A safety scanner hangs under a fixed steel shelf, close to the floor, and its plane has to be true over 8 m. Design the piece between them that lets a fitter tilt it by 1 degree about either axis and lock it, working only from below.

Measured from the scanner's axis, its body covers x = ±53 and y = ±50 and weighs 0.8 kg. It has through holes for M6 screws at (44, -40) and (-44, 40). The shelf is tapped M6 at (-65, 42), (-70, -58) and (42, -65). The scanner's top face sits 12 mm below the shelf.

Steel walls can stand 58 from the axis toward +x and +y, so keep within that on those sides; up to 90 is free on the others, except at their common corner, where a post 40 wide can stand across the diagonal with its face 115 from the axis. The floor is wet at times. We need 36 a year.

Three screws that pull and three that push set a plane and lock it without springs or loose shims. All six must be reached beside the scanner, so the plate projects on the two sides away from the walls; its rounded corner there clears the post by 7. It runs from -78 to 53 in both directions, 131 square.

The pull screws pass through 6.6 holes into the shelf. Each has a tapped M6 hole 15 to 17 away for a set screw that presses up against the shelf; kept close, each pair bends the plate little. Two more M6 threads take the scanner.

Of the 12 mm of height, 8 go to the plate for its threads and 4 to the gap. One degree over 131 moves an edge by 2.3, so the gap is enough. The pairs stand about 100 apart: a tenth of a turn, 0.1 mm, moves the plane by about 8 at 8 m.

The plate is laser-cut S355, drilled, tapped and zinc plated against the wet.

CAD program (CadQuery, mm):

```python
"""Levelling plate. A tenth of a turn at one pair of its screws moves the plane by about 8 at 8 m."""

import cadquery as cq

CLEAR = {3: 3.4, 4: 4.5, 6: 6.6, 8: 9, 10: 11, 12: 13.5, 16: 17.5}  # ISO 273 medium
SCANNER = (106, 48, 100)
SCANNER_HOLES = [(44, -40), (-44, 40)]
LEVEL_T = 8
LEVEL_IN = 78
PULL_SCREWS, JACK_SCREWS = [(-65, 42), (-70, -58), (42, -65)], [(-65, 27), (-58, -70), (27, -65)]

side = LEVEL_IN + SCANNER[0] / 2
plate = (
    cq.Workplane("XY", origin=(-LEVEL_IN, -LEVEL_IN, 0))
    .box(side, side, LEVEL_T, centered=False)
    .edges("|Z")
    .fillet(6)
    .faces(">Z")
    .workplane(origin=(0, 0, 0))
    .pushPoints(PULL_SCREWS)
    .hole(CLEAR[6])
    .pushPoints(JACK_SCREWS + SCANNER_HOLES)
    .hole(6)
)

result = plate
```
